In an exoskeleton's knee drive, the slow output sits at one end and the circuit board at the other. This part carries the output's angle through the hollow motor shaft to a magnetic sensor on the board.

Heights are from the seat in the output hub:
- Hub: a 3.00 mm through hole, 7.5 mm long below the seat. The part must not slip or turn in it.
- Motor shaft: a 5 mm bore from 1.5 to 89 mm, turning at up to 3,200 rpm. No contact.
- Magnet: a ring 4.5 mm across, with a 2 mm bore, 3 mm long. Its outer face belongs at 92.5 mm.
- The hub must come off with part and magnet together, back through the shaft.
- The part must not disturb the magnet's field.
- Torque is negligible.

200 a year.

The field rules out ordinary steel. Brass C360 is non-magnetic and turns cleanly, so I use 4 mm bar as it comes and turn only its two ends in a collet.

At 4 mm the rod has 0.5 mm of air all round in the spinning shaft. The magnet, 4.5 mm across, still passes the 5 mm bore, which lets the hub come out without breaking a bond.

The lower end is 3.03 mm across and 6 mm long. It presses into the 3.00 mm hole until its shoulder meets the seat. That shoulder sets the height, and the press fit keeps the angle. With 0.03 mm of interference it takes about 2 kN to press home, and the bare rod can buckle from 1.5 kN. So it is pushed on its upper shoulder, inside a sleeve that guides it along its length.

The upper end steps down to 1.96 mm over 3 mm, for the magnet to be glued on. Its shoulder stands 89.5 mm above the seat and puts the magnet's face at 92.5. Both tips are chamfered 0.3 mm.

CAD program (FreeCAD, mm):

```python
"""Knee encoder rod. Z runs toward the board; the seat in the output hub is at Z = -9.5."""

import FreeCAD as App
import Part
from FreeCAD import Vector

KNEE = 15
MAGNET_END, MAGNET_BORE, ROD_D, ROD_SEAT = 68, 2, 4, -9.5


def turned(*corners):
    """Revolves a half section about Z. A corner is (radius, z) or (radius, z, chamfer)."""
    points = []
    for k, corner in enumerate(corners):
        here = Vector(corner[0], 0, corner[1])
        if corner[2:]:
            for n in (corners[k - 1], corners[(k + 1) % len(corners)]):
                points.append(here + (Vector(n[0], 0, n[1]) - here).normalize() * corner[2])
        else:
            points.append(here)
    half = Part.Face(Part.makePolygon(points + points[:1]))
    return half.revolve(Vector(0, 0, 0), Vector(0, 0, 1), 360)


brake = KNEE

end, r, tip = MAGNET_END + brake, ROD_D / 2, MAGNET_BORE / 2 - 0.02
rod = turned((0, ROD_SEAT - 6), (1.515, ROD_SEAT - 6, 0.3), (1.515, ROD_SEAT), (r, ROD_SEAT),
             (r, end - 3), (tip, end - 3), (tip, end, 0.3), (0, end))

result = rod
Part.show(result)
```
